A caulking gun advances its smooth rod by a plate that tilts, bites and carries the rod forward, then lets go on the way back.

Datum: rod axis, z up.
- Rod: 8 mm, about 30 HRC.
- Push: a steel link nose, 9 mm wide and 3.5 mm in radius, bears on the rear face about 19 mm below the axis, with up to 1,830 N.
- A pin 3.2 mm across passes through 15.5 mm below the axis and rocks up to 14°.
- A return coil, 13.8 mm across, lies on the rear face round the rod.
- It must lock at the friction of 0.17 usual for steel, with a good margin, and slide when square.
- Room: z from −24 to 17.5; the tail passes between cheeks 18 mm apart.
- Life 11,700 strokes, damp, 100,000 a year.

Locking depends on how far apart the hole's two biting edges lie along the rod, against the push's lever. With a 3.5 mm plate and an 8.15 mm hole the plate tilts 2.3°. Its edges then lie 3.8 mm apart, and it locks from a friction of 3.8/(2 × 19) = 0.1. A 5 mm plate would need 0.14, too close to 0.17.

The edges must bite the rod and not wear, so I use C45 hardened to about 48 HRC. A progressive die pierces and shaves the hole, leaving square edges, and blanks the outline.

The plate is 22 mm wide at the rod, with 6.9 mm of metal on each side of the hole. I estimate a local 1,250 MPa there in an overload, against about 1,580 MPa; this is to be tested. The tail narrows to 14 mm to pass the cheeks. Its 4.6 mm hole lets the pin rock.

The part in CadQuery (millimetres):

```python
"""Drive plate. Flat on z = 0, its tail toward -y."""

import cadquery as cq


def both_sides(side):
    """The corners of an outline that is symmetric about its upright axis, from those of its right side."""
    return side + [(-x, y, r) for x, y, r in reversed(side)]


PLATE_T = 3.5
PLATE_HOLE, PLATE_W, PLATE_TOP = 8.15, 22, 9
PLATE = both_sides([(7, -22.5, 2), (7, -16, 8), (PLATE_W / 2, -6, 8), (PLATE_W / 2, PLATE_TOP, 7)])
PLATE_PASS_D, PLATE_PASS_Z = 4.6, -15.5  # the guide pin rocks in it


plate = cq.Workplane("XY").polyline([c[:2] for c in PLATE]).close().extrude(PLATE_T)
for x, y, r in PLATE:
    plate = plate.edges(cq.selectors.NearestToPointSelector((x, y, PLATE_T / 2))).fillet(r)

plate = (
    plate.faces(">Z")
    .workplane(origin=(0, 0, 0))
    .hole(PLATE_HOLE)
    .pushPoints([(0, PLATE_PASS_Z)])
    .hole(PLATE_PASS_D)
)

result = plate
```
